Close the service opening at the back of a robot's elbow. Behind it are three motors, which end 23 mm inside the opening; a fitter removes the cover to draw them out. Take the rear face of the housing as datum, with y to the left and z up from the elbow axis. The rim there spans y −86 to 104 and z 68 to 232, with sloping corners. Just below it the elbow's round drum stands out behind this face, by 1.4 mm at z 68 and by 31 mm at z 0. Four M5 threads are at y/z −73/209, 82/199, 91/95 and −73/90. A flat rubber gasket, 1.2 mm thick, lies on the rim, and 1 mm washers at the screws limit how far it is squeezed. The cover sees a low-pressure hose, fluff and the odd knock, but no working load. It should look of a piece with the painted cast housing. 500 a year.

No load acts on it, so sealing and removal shape this cover. A folded sheet box would have corner seams to close against the hose. A sand casting in A356 has none, follows the housing's sloping corners and takes the same paint, and 500 a year pays for a pattern.

It is a shell 48 mm deep with walls of about 5 mm. Its lower edge starts at z 70, to clear the drum. The sides lean in by 3.8 mm over the first 38 mm, so the pattern leaves the sand easily, and then turn in more sharply to the back. The front is faced flat in one cut, so it presses the gasket evenly down to the washers.

The four screws sit in recesses that open to the side. Their heads bear 10 mm behind the joint, so ordinary short M5 screws do, and a fitter can see and reach them. Only the face, the 5.5 mm holes and the small head seats are machined.

CAD program (build123d, mm):

```python
"""Rear cover. x points forward from the elbow axis, so the cover's front face lies at x = -62 and its back at -110; y and z are the brief's."""

import math
from collections import namedtuple
from functools import cache
from build123d import *

PITCH = {3: 0.5, 4: 0.7, 5: 0.8, 6: 1, 8: 1.25, 10: 1.5, 12: 1.75, 16: 2}
CLEAR = {3: 3.4, 4: 4.5, 5: 5.5, 6: 6.6, 8: 9, 10: 11, 12: 13.5, 16: 18}
LEAD = 0.5  # lead-in chamfer
CENTRE = ((0, 0),)
Cut = namedtuple("Cut", "kind side level d depth at over size turn on", defaults=(0, CENTRE, 0, None, 0, Location()))


def spot(side, level, at=(0, 0), turn=0):
    """A place whose z looks toward `side`, at `level` on that axis and `at` on the two others."""
    k = "xyz".index(side[1])
    normal = [0, 0, 0]
    normal[k] = int(side[0] + "1")
    return Plane((*at[:k], level, *at[k:]), x_dir=(1, 0, 0) if k else (0, 1, 0), z_dir=tuple(normal)).location * Rot(0, 0, turn)


def drawn_in(corners, inset):
    """The corners of a convex, anticlockwise outline, `inset` further in."""
    points = [Vector(*c[:2]) for c in corners]
    inward = [Vector(a.Y - b.Y, b.X - a.X).normalized() for a, b in zip(points, points[1:] + points[:1])]
    return [p + (m + n) * (inset / (1 + m.dot(n))) for p, m, n in zip(points, inward[-1:] + inward, inward)]


def outline(corners, inset=0, radius=0):
    """A face through corners (u, v) or (u, v, radius)."""
    points = drawn_in(corners, inset) if inset else [Vector(*c[:2]) for c in corners]
    bends = []
    for a, b, c, corner in zip(points[-1:] + points, points, points[1:] + points[:1], corners):
        r, u, v = corner[2] if len(corner) > 2 else radius, (a - b).normalized(), (c - b).normalized()
        half = math.radians(u.get_angle(v)) / 2
        bends.append([b + u * (r / math.tan(half)), b + (u + v).normalized() * (r / math.sin(half) - r), b + v * (r / math.tan(half))] if r else [b])
    edges = []
    for bend, following in zip(bends, bends[1:] + bends[:1]):
        edges += [Edge.make_three_point_arc(*bend)] if len(bend) > 1 else []
        edges.append(Edge.make_line(bend[-1], following[0]))
    return Face(Wire(edges))


def oblong(u0, u1, v0, v1, radius=0):
    return outline([(u0, v0), (u1, v0), (u1, v1), (u0, v1)], radius=radius)


def spun(profile):
    """The solid that a profile of (diameter, z) or (diameter, z, radius) sweeps about z."""
    return Solid.revolve(Plane.XZ * outline([(p[0] / 2, *p[1:]) for p in profile]), 360, Axis.Z)


def ring(bore, outside, z0, z1):
    return [(bore, z0), (outside, z0), (outside, z1), (bore, z1)]


def tap_drill(cut):
    """Diameter and depth of the hole under a thread."""
    pitch = cut.size or PITCH[cut.d]
    return round(cut.d - pitch + 0.01, 1), cut.depth + 2.5 * pitch


def removed(cut):
    """What one feature takes away, with its level at z = 0."""
    d, top, floor = cut.d, cut.over, -cut.depth
    if cut.kind in ("flat", "slot"):
        with BuildSketch(Plane.XY.offset(floor), mode=Mode.PRIVATE) as plan:
            Rectangle(d, cut.size) if cut.kind == "flat" else SlotOverall(cut.size, d, rotation=90)
        return Solid.extrude(plan.sketch.face(), (0, 0, top - floor))
    if cut.kind == "tap":
        core, deep = tap_drill(cut)
        return spun([(0, top), (d, top), (d, floor), (core, floor), (core, -deep), (0, -deep - 0.3 * core)])
    if cut.kind == "face" and cut.size:
        return spun(ring(cut.size, d, floor, top))
    if cut.kind == "bore":
        return spun([(0, 0), (d + 2 * LEAD, 0), (d, -LEAD), (d, floor), (0, floor)])
    return spun([(0, top), (d, top), (d, floor), (0, floor - 0.3 * d * (cut.kind in ("drill", "ream")))])


def where(cut, at):
    return cut.on * spot(cut.side, cut.level, at, cut.turn)


def machine(cuts):
    """Takes the features out of the piece that is being built: faces and seats first, then the holes."""
    for holes in (False, True):
        tools = [(cut, removed(cut)) for cut in cuts if (cut.kind in ("drill", "ream", "tap")) == holes]
        if tools:
            add([where(cut, at) * tool for cut, tool in tools for at in cut.at], mode=Mode.SUBTRACT)


def facets(side, rows, mode=Mode.ADD):
    """A creased body through rows (level, face)."""
    add(Solid.make_loft([(spot(side, level) * face).outer_wire() for level, face in rows], ruled=True), mode=mode)


def notch(side, level, at, heading, width, height, mode=Mode.SUBTRACT):
    """A drafted recess for a screw's head, open toward `heading`."""
    facets(side, [(level + int(side[0] + "1") * rise, Pos(*at) * Rot(0, 0, heading) * oblong(-half, 30, -half, half, half - 0.5))
                  for rise in (0, height) for half in [width / 2 + rise / 45]], mode)


HOUSE_REAR = -62
HOUSE_PARTING = -62
HOUSE_CORNER = 10
REAR_SCREWS = ((-73, 209), (82, 199), (91, 95), (-73, 90))


def house_corners(y0, y1, z0, z1):
    ridge = HOUSE_PARTING - 4
    return [(y0, z0 + 20), (ridge, z0), (y1 - 22, z0 + 4), (y1, z0 + 26), (y1, z1 - 42), (y1 - 36, z1 - 5), (ridge, z1), (y0, z1 - 22)]


def house_section(y0, y1, z0, z1, inset=0):
    return outline(house_corners(y0, y1, z0, z1), inset, HOUSE_CORNER)


COVER_BACK, COVER_WALL, COVER_SEAT = -110, 5, HOUSE_REAR - 10
COVER_SECTION, REAR_NOTCHES = (-86, 104, 70, 232), (165, 45, -30, 195)


@cache
def rear_cover_skin():
    with BuildPart() as skin:
        facets("+x", [(x, house_section(*COVER_SECTION, inset)) for x, inset in ((HOUSE_REAR + 2, 0), (COVER_BACK + 10, 4), (COVER_BACK, 15))])
        for (y, z), heading in zip(REAR_SCREWS, REAR_NOTCHES):
            notch("-x", COVER_SEAT - 2, (y, -z), -heading, 14, 40)
    return skin.part


@cache
def rear_cover_room():
    with BuildPart() as room:
        facets("+x", [(x, house_section(*COVER_SECTION, inset + COVER_WALL)) for x, inset in ((HOUSE_REAR + 3, 0), (COVER_BACK + 12, 4), (COVER_BACK + COVER_WALL, 12))])
        for (y, z), heading in zip(REAR_SCREWS, REAR_NOTCHES):
            notch("-x", HOUSE_REAR + 4, (y, -z), -heading, 23, 54)
    return room.part


REAR_COVER_CUTS = [
    Cut("flat", "+x", HOUSE_REAR, 200, at=[(9, 152)], over=4, size=168),
    Cut("drill", "+x", HOUSE_REAR, CLEAR[5], 12, REAR_SCREWS),
    Cut("pocket", "-x", COVER_SEAT, 11, 0, REAR_SCREWS, 4),
]
skin = rear_cover_skin()
room = rear_cover_room()
cuts = REAR_COVER_CUTS

with BuildPart() as piece:
    add(skin)
    add(room, mode=Mode.SUBTRACT)
    machine(cuts)

result = piece.part
```
